Eight panel fittings of a robot (connectors, a button and an air union), each with a 16 mm thread, a nut 19 mm across flats behind and an 18 mm hexagon in front, need a firm mount on the base plate, because people plug and pull cables there daily. The base has two M4 threads, 57 mm either side of the middle and 13 mm forward of the mount's outer face. A removable cover stands 0.4 mm behind that face with a cut-out 108 mm wide and 56 mm high from the base, which the mount should close from inside; the cover is 133 mm wide within, and there are 35 mm between the outer face and the column. Indoor use, 300 a year.

Pulling a plug bends the panel toward a cover only 0.4 mm away. Steel S355 is three times as stiff as aluminium of the same thickness, so I use 1.52 mm sheet, laser-cut, with a single bend, then painted.

The upright is 126 x 62 mm and overlaps the cut-out by 9 mm at each side and 6 mm above. The foot is 22 mm long and takes the two M4 screws from above, outside the outer connectors.

The 16.3 mm holes stand in two rows of four, 26 mm apart, at heights of 16 and 42 mm. That leaves at least 4 mm between the corners of neighbouring nuts, and the lower nuts' corners stay about 2 mm above the bend.

The model, in build123d:

```python
"""Socket panel."""

from build123d import *

UP = (0, 0, 1)
BACK = (1, 0, 0)
UNDER = (Align.CENTER, Align.CENTER, Align.MAX)
CLEAR = {2.5: 2.9, 3: 3.4, 4: 4.5, 5: 5.5, 6: 6.6}  # ISO 273, medium
SHEET = 1.52


def spots(points, way):
    """Places on a face that looks toward way."""
    return [Location(Plane(origin=point, z_dir=way)) for point in points]


def both(*values):
    return [side * value for value in values for side in (1, -1)]


BASE_T = 12
INLET_W = 126
INLET_H = 62
INLET_FOOT = 22
INLET_BOLT = (-13, 57)
SOCKET_HOLE_D = 16.3
SOCKET_PITCH = 26
SOCKET_ROWS = (54, 28)
SOCKET_Y = [k * SOCKET_PITCH for k in (-1.5, -0.5, 0.5, 1.5)]
INLET_BOLTS = spots([(INLET_BOLT[0], y, SHEET) for y in both(INLET_BOLT[1])], UP)
SOCKETS = spots([(0, y, z - BASE_T) for z in SOCKET_ROWS for y in SOCKET_Y], BACK)


def drilled(places, d, depth):
    with Locations(*places):
        Cylinder(d / 2, depth, align=UNDER, mode=Mode.SUBTRACT)


def folded(points, r):
    """The section of a sheet whose outside runs through points, bent to the inner radius r; the sheet lies to the left."""
    with BuildSketch() as section:
        with BuildLine():
            FilletPolyline(*points, radius=r + SHEET)
            offset(amount=SHEET, side=Side.LEFT)
        make_face()
    return section.sketch


with BuildPart() as panel:
    extrude(Plane.XZ * folded([(-INLET_FOOT, 0), (0, 0), (0, INLET_H)], SHEET), amount=INLET_W / 2, both=True)
    drilled(SOCKETS, SOCKET_HOLE_D, SHEET)
    drilled(INLET_BOLTS, CLEAR[4], SHEET)

result = panel.part
```
